- Front half of a robot figure's chest. It hides the frame and takes a guest's touch; steel behind it carries the loads.
- Datum: middle of the shoulder bar, front -y, z up, mm.
- Back half meets it at y 0.
- Frame tabs, 3 thick, centred on y 0, with M4 screws from behind at x ±128, z ±31.
- Bar: 30 x 30, leaving sideways through both flanks; a 3 mm lead leaves under it on one side.
- Shoulder caps: flat faces at x ±164.3.
- Neck collar: ellipse, half axes 107 x 74, centred at y -12.
- Waist shell: top at z -77, there about 145 half wide and 93 deep; it narrows downward, and the chest should overlap it.
- A tray's back edge stands at y -90, up to z -155.
- 60 a year, painted, altered for some owners.

Some owners alter this piece, and a mould would fix its form, so it is printed in resin, 2.5 mm thick, and painted.

Four bosses of 13 mm reach back from the skin to y -1.5, the front of the tabs. Each has a hole for a bonded M4 insert, so the screws come from behind and the front stays clean.

The flanks are cut flat at x ±164, which leaves 0.3 mm to the shoulder caps, and are backed with material where the round skin would otherwise be cut open. Openings there clear the bar by 1 mm, and a narrow slot below passes the lead. Both flanks have the slot.

The neckline clears the collar by 0.3 mm. The hem falls in a V, from z -83 at the sides to -179 in the middle, and hides the waist's top edge. Inside, at the flanks, it is chamfered 3 mm, because a wall cut at so flat an angle would end in a feather edge.

The model, in build123d:

```python
"""Chest front. The origin is on the floor, 1231 straight below the middle of the shoulder bar; front is -y, and z is up."""

import functools
import math
from build123d import *

WALL = 2.5  # of the figure's shells
SEAM = 0.3  # between shells that don't touch
FEATHER = 3  # chamfer that leaves a land where a shell's wall is cut at a flat angle, on its inner side
CLEAR = {3: 3.4, 4: 4.5, 5: 5.5, 6: 6.6, 8: 9}  # clearance holes, ISO 273 medium
INSERT_L, INSERT_PLAY = {3: 6, 4: 8}, 0.1  # knurled brass inserts, bonded in
BOSS_D = 13  # round an M4 screw or insert
BOSS_FLOOR = 5  # under a sunk head
TOP_Z, TOP_T = 160, 10
TOP_TOP = TOP_Z + TOP_T
LEG_LEAN, LEG_TURN = 8, 40  # a leg leans so far, toward so many degrees behind inboard: that brings the tray's middle inside the wheelbase
LEG_IN, LEG_BACK = (math.tan(math.radians(LEG_LEAN)) * share(math.radians(LEG_TURN)) for share in (math.cos, math.sin))  # for each mm of height
PLATE_T = 8
LEG_Z = TOP_TOP + PLATE_T
HIP_Z = 955
LEG_RISE = HIP_Z - PLATE_T - LEG_Z
BOX = 30
SHOULDER_Z = 1231
SHOULDER_PLATE_Z = 1229
ARM_LEAN = 18
FOREARM_BAR = (40, 20)
TAB_T = 3
CHEST_TAB_X, CHEST_TAB_L = 128, 16
CHEST_SCREWS = [(s * CHEST_TAB_X, SHOULDER_Z + up * (BOX / 2 + CHEST_TAB_L)) for s in (1, -1) for up in (1, -1)]
TRAY_Z = 984
BOTTOM_T = 1
FOREARM_Z = TRAY_Z + BOTTOM_T + FOREARM_BAR[0] / 2
ELBOW_Y = (SHOULDER_PLATE_Z - FOREARM_Z) * math.tan(math.radians(ARM_LEAN))  # where the axes of upper arm and forearm cross
FOOT = ((205, 139, 242, -151, 66, 2.6, 3.6), (240, 137, 239, -148, 65, 2.6, 3.6), (268, 135, 235, -139, 61, 2.6, 3.2), (292, 134, 231, -120, 56, 2.5, 2.8),
        (313, 136, 226, -88, 52, 2.4, 2.4), (327, 139, 222, -57, 47, 2.2, 2.2), (335, 142, 219, -40, 44, 2.2, 2.2))
LEG = tuple((*row, 2.2, 2.2) for row in (
    (320, 145, 217, -37, 43), (349, 143, 216, -36, 42), (390, 139, 214, -36, 44), (432, 132, 213, -38, 48), (474, 123, 213, -40, 56), (510, 116, 215, -42, 60),
    (549, 111, 213, -44, 57), (578, 110, 207, -45, 51), (603, 107, 201, -46, 47), (664, 95, 198, -50, 50), (700, 83, 198, -56, 56), (740, 71, 198, -62, 62),
    (780, 60, 197, -67, 68), (819, 50, 192, -70, 71), (859, 44, 182, -69, 71), (897, 41, 169, -66, 69), (943, 40, 146, -60, 64)))
ARM = ((-235, 176, 242, -31, 31, 3, 3), (-192, 174, 246, -33, 33, 3, 3), (-145, 170, 246, -36, 36, 2.7, 2.7), (-98, 167, 244, -39, 40, 2.4, 2.6),  # along the arm from the elbow
       (-49, 164, 243, -41, 60, 2.4, 2.6), (0, 165, 241, -42, 43, 2.5, 2.5), (40, 164, 238, -44, 39, 2.5, 2.6), (85, 161, 235, -47, 38, 2.6, 2.8),
       (125, 165, 232, -48, 38, 3, 3), (185, 166, 232, -42, 47, 3.2, 3.4))
SHOULDER_CAP = tuple((*row, 2.6, 2.6) for row in (
    (1162, 130, 227, -45, 45), (1185, 118, 241, -51, 51), (1200, 112, 246, -53, 53), (1214, 110, 248, -54, 54), (1228, 110, 246, -53, 53), (1242, 112, 239, -49, 49),
    (1253, 118, 226, -43, 43), (1261, 130, 204, -31, 31), (1265, 150, 178, -12, 12)))
KNEECAP = ((18, 106, 196, 576, 668, 2.6, 4), (40, 108, 193, 574, 663, 2.5, 4), (52, 113, 189, 578, 659, 2.4, 3.6), (59, 124, 178, 591, 651, 2.3, 2.8), (62, 148, 154, 618, 625, 2, 2))  # forward; x; z
HAND = ((90, 246, 316, 972, 1038, 3, 3), (130, 262, 316, 972, 1039, 3, 3), (200, 268, 314, 972, 1041, 3, 3), (261, 270, 312, 972, 1048, 3.2, 3.2), (296, 275, 309, 970, 1055, 4, 4),
        (317, 277, 307, 964, 1058, 5, 5), (371, 281, 304, 964, 1058, 6, 6), (419, 285, 301, 964, 1058, 7, 7))
THUMB = ((211, 288, 308, 1022, 1038, 2, 2), (246, 280, 311, 1030, 1058, 2.2, 2.2), (286, 280, 306, 1047, 1070, 2.4, 2.4), (319, 282, 302, 1053, 1072, 2.4, 2.4), (329, 287, 297, 1061, 1069, 2, 2))
PELVIS = ((823, 22, -18, 18, 2.2, 2.2), (826, 44, -38, 40, 2.2, 2.3), (836, 64, -58, 60, 2.2, 2.3), (856, 89, -76, 79, 2.1, 2.4), (883, 112, -87, 90, 2.1, 2.4),
          (913, 128, -89, 92, 2.1, 2.5), (943, 136, -87, 89, 2.2, 2.6), (972, 135, -84, 85, 2.3, 2.6), (1000, 126, -79, 79, 2.5, 2.6))
WAIST = ((990, 128, -80, 80, 2.4, 2.6), (1010, 114, -74, 73, 2.3, 2.5), (1038, 106, -72, 70, 2.2, 2.4), (1085, 106, -76, 71, 2.1, 2.4), (1096, 107, -78, 72, 2, 2.4),
         (1103, 118, -82, 76, 2, 2.4), (1119, 127, -87, 81, 1.95, 2.4), (1142, 140, -92, 85, 2, 2.4), (1162, 150, -95, 88, 2.05, 2.45))
BUST = ((1040, 111, -82, 77, 1.9, 2.4), (1090, 119, -87, 80, 1.9, 2.4), (1119, 132, -92, 85, 1.95, 2.4), (1142, 145, -97, 89, 2, 2.4), (1165, 156, -101, 93, 2.1, 2.5),
        (1200, 166, -106, 96, 2.3, 2.6), (1226, 170, -109, 95, 2.5, 2.6), (1234, 170, -108, 94, 2.55, 2.6), (1252, 169, -96, 88, 2.6, 2.6), (1266, 163, -83, 80, 2.5, 2.5),
        (1276, 144, -71, 72, 2.3, 2.3), (1284, 114, -62, 65, 2.1, 2.1), (1287, 76, -56, 58, 2, 2), (1292, 62, -52, 54, 2, 2), (1299, 58, -52, 53, 2, 2),
        (1307, 62, -57, 57, 2, 2), (1319, 79, -76, 72, 2, 2))
HELMET = tuple((*row, 2, 2) for row in (
    (1311, 66, -58, 58), (1320, 103, -91, 89), (1337, 135, -119, 117), (1367, 159, -138, 136), (1415, 167, -145, 144), (1465, 159, -136, 136), (1498, 138, -117, 118),
    (1528, 104, -88, 90), (1549, 61, -52, 53), (1559, 18, -16, 16)))
PELVIS_Z = 995
LEG_TOP = LEG_Z + LEG_RISE
FLANK_X = 164  # the chest's flat sides
ELBOW_R, ARM_SPLAY = 52, 23
CHEST_EDGE = [(200, 1150), (147, 1148), (112, 1119), (75, 1107), (39, 1079), (0, 1052)]
NECKLINE, NECKLINE_Y, THROAT_Z = (107, 74), -12, 1299
UP = (Align.CENTER, Align.CENTER, Align.MIN)
BACKWARD = Plane(origin=(0, 0, 0), x_dir=(-1, 0, 0), z_dir=(0, 1, 0))  # seen from behind


def eased(rows, count):
    """Rows at even steps, on curves that pass through the given ones and never overshoot them."""
    steps = [math.hypot(b[0] - a[0], max(abs(v - u) for u, v in zip(a[1:5], b[1:5]))) for a, b in zip(rows, rows[1:])]
    rates = [[(v - u) / h for u, v in zip(a, b)] for a, b, h in zip(rows, rows[1:], steps)]
    slopes = [rates[0], *([2 * p * q / (p + q) if p * q > 0 else 0 for p, q in zip(a, b)] for a, b in zip(rates, rates[1:])), rates[-1]]
    out = []
    for i in range(count):
        s, k = i * sum(steps) / (count - 1), 0
        while k < len(steps) - 1 and s > steps[k]:
            s, k = s - steps[k], k + 1
        t, h = s / steps[k], steps[k]
        out.append([(1 + 2 * t) * (1 - t) ** 2 * a + t * (1 - t) ** 2 * h * p + t * t * (3 - 2 * t) * b + t * t * (t - 1) * h * q
                    for a, b, p, q in zip(rows[k], rows[k + 1], slopes[k], slopes[k + 1])])
    return out


def ring(z, x0, x1, y0, y1, front, back, count=20):
    """Points round one row, from the back."""
    points = []
    for k in range(count):
        angle = 2 * math.pi * (k + 0.5) / count
        u, v = -math.sin(angle), math.cos(angle)
        full = back if v > 0 else front
        r = (abs(u) ** full + abs(v) ** full) ** (-1 / full)
        points.append(Vector((x0 + x1 + r * u * (x1 - x0)) / 2, (y0 + y1 + r * v * (y1 - y0)) / 2, z))
    return points


def forward(point):
    """Lays a skin's rows one ahead of the other."""
    return Vector(point.X, -point.Z, point.Y)


def raked(point):
    """Lays a skin's rows along the leg."""
    return point + Vector(0, min(point.Z - LEG_TOP, 0) * LEG_BACK, 0)


def bent(point):
    """Leans a straight arm back, bends it forward at the elbow, and splays the forearm."""
    lean, sweep = math.radians(ARM_LEAN), math.radians(90 + ARM_LEAN)
    share, up, ahead = min(max(-point.Z / (ELBOW_R * sweep), 0), 1), max(point.Z, 0), max(-point.Z - ELBOW_R * sweep, 0)
    angle, r = share * sweep - lean, ELBOW_R + point.Y
    y = ELBOW_Y - ELBOW_R * math.tan(sweep / 2) + r * math.cos(angle) - ahead - up * math.sin(lean)
    splay = (ELBOW_Y - y) * math.tan(math.radians(ARM_SPLAY)) * math.sin(share * math.pi / 2) ** 2
    return Vector(point.X + splay, y, FOREARM_Z + ELBOW_R - r * math.sin(angle) + up * math.cos(lean))


SECTIONS = {FOOT: (14, raked), LEG: (34, raked), ARM: (23, bent), SHOULDER_CAP: (16, None), KNEECAP: (12, lambda point: raked(forward(point))), HAND: (24, forward), THUMB: (12, forward),
            PELVIS: (20, raked), WAIST: (28, None), BUST: (56, None), HELMET: (24, None)}


@functools.cache
def skin(rows, inset=0):
    """A smooth solid lofted through rows; with an inset, the room that a wall of that thickness leaves in it."""
    count, lay = SECTIONS[rows]
    rows = [row if len(row) == 7 else (row[0], -row[1], *row[1:]) for row in rows]
    rings, sections = [[lay(p) if lay else p for p in ring(*row)] for row in eased(rows, count)], []
    for i, points in enumerate(rings):
        below, above = rings[max(i - 1, 0)], rings[min(i + 1, count - 1)]
        moved = [p - (points[(j + 1) % len(points)] - points[j - 1]).cross(above[j] - below[j]).normalized() * inset for j, p in enumerate(points)]
        if i in (0, count - 1):  # the ends stay flat
            axis = (points[5] - points[0]).cross(points[10] - points[0]).normalized()
            level = sum(p.dot(axis) for p in moved) / len(moved)
            moved = [p + axis * (level - p.dot(axis)) for p in moved]
        sections.append(Wire([Edge.make_spline(moved, periodic=True, parameters=list(range(len(moved) + 1)))]))
    return Solid.make_loft(sections)


def mirrored(left):
    with BuildPart() as right:
        add(left)
        mirror(about=Plane.YZ, mode=Mode.REPLACE)
    return right.part


def insert_hole(d, play=INSERT_PLAY):
    """For an insert, down from the origin."""
    return Solid.make_cylinder((d + 1 + play) / 2, INSERT_L[d] + 2, Plane.XY.rotated((180, 0, 0)))


def tab_seats(screws, side):
    """Where the bosses of a front (-1) or back (1) half meet the skeleton's tabs; z points into the boss."""
    return [Location((x, side * TAB_T / 2, z), (-90 * side, 0, 0)) for x, z in screws]


def tab_hole(side):
    """In a boss of a front half for an insert; in one of a back half for a sunk screw."""
    with BuildPart() as hole:
        if side < 0:
            add(insert_hole(4), rotation=(180, 0, 0))
        else:
            Cylinder(CLEAR[4] / 2, BOSS_FLOOR, align=UP)
            with Locations((0, 0, BOSS_FLOOR)):
                Cylinder(4, 200, align=UP)
    return hole.part


def torso_half(rows, screws, side, pad=None):
    """The front (-1) or back (1) half of a skin, with bosses that meet the skeleton's tabs. pad: a flat for controls, as its width, height, y, z and thickness."""
    places = tab_seats(screws, side)
    keep = Keep.TOP if side < 0 else Keep.BOTTOM

    def with_pad(inset):
        with BuildPart() as body:
            if pad:
                with BuildSketch(BACKWARD.offset(pad[2] - (pad[4] if inset else 0))):
                    with Locations((0, pad[3])):
                        RectangleRounded(pad[0] - 2 * inset, pad[1] - 2 * inset, 12 - inset)
                extrude(amount=-pad[2] / 2)
                if not inset:
                    fillet(body.faces().sort_by(Axis.Y)[-1].edges(), 2)
            add(skin(rows, inset))
        return body.part

    with BuildPart(mode=Mode.PRIVATE) as room:
        add(with_pad(WALL))
        with Locations(*places):
            Cylinder(BOSS_D / 2, 200, align=UP, mode=Mode.SUBTRACT)
    with BuildPart() as half:
        add(with_pad(0))
        split(bisect_by=Plane.XZ, keep=keep)
        add(room.part, mode=Mode.SUBTRACT)
        with Locations(*places):
            add(tab_hole(side), mode=Mode.SUBTRACT)
    return half.part


def neckline(grow=0):
    with BuildPart() as prism:
        with BuildSketch(Plane.XY.offset(SHOULDER_Z + BOX / 2)):
            with Locations((0, NECKLINE_Y)):
                Ellipse(NECKLINE[0] + grow, NECKLINE[1] + grow)
        extrude(amount=100)
    return prism.part


def shoulder_way(top):
    """For the shoulder bar, up to top, and under it for the lidar's lead."""
    with BuildSketch() as way:
        with Locations((0, SHOULDER_Z - BOX / 2 - 1)):
            Rectangle(BOX + 2, top - SHOULDER_Z + BOX / 2 + 1, align=(Align.CENTER, Align.MIN))
            RectangleRounded(12, 50, 4)
    return way.sketch


side = -1
edge = CHEST_EDGE
pad = None

with BuildPart(mode=Mode.PRIVATE) as flank:  # backs the flat that the shoulder cap lies against
    with Locations((FLANK_X - WALL, 0, 0)):
        Box(BOX, 200, 3000, align=(Align.MIN, Align.MAX if side < 0 else Align.MIN, Align.CENTER))
    add(skin(BUST, WALL / 2), mode=Mode.INTERSECT)
with BuildPart() as half:
    add(torso_half(BUST, CHEST_SCREWS, side, pad))
    with BuildSketch(Plane.XZ):
        Polygon((edge[0][0], PELVIS_Z), *edge, *[(-x, z) for x, z in edge[-2::-1]], (-edge[0][0], PELVIS_Z), align=None)
    extrude(amount=200, both=True, mode=Mode.SUBTRACT)
    add(neckline(SEAM), mode=Mode.SUBTRACT)
    split(bisect_by=Plane.XY.offset(THROAT_Z), keep=Keep.BOTTOM)
    add([flank.part, mirrored(flank.part)])
    split(bisect_by=Plane.YZ.offset(FLANK_X), keep=Keep.BOTTOM)
    split(bisect_by=Plane.YZ.offset(-FLANK_X))
    for s in (1, -1):
        with BuildSketch(Plane.YZ.offset(s * FLANK_X)):
            add(shoulder_way(SHOULDER_Z + BOX / 2 + 1))
        extrude(amount=12, both=True, mode=Mode.SUBTRACT)
    room, hem = skin(BUST, WALL).shell(), half.edges().filter_by_position(Axis.Z, edge[2][1] + WALL, edge[1][1])
    chamfer([e for e in hem if e.center().Y * side > WALL and edge[2][0] < abs(e.center().X) < edge[1][0] and room.distance_to(e @ 0.5) < SEAM], FEATHER)  # inside the hem, at the flanks

result = half.part
```
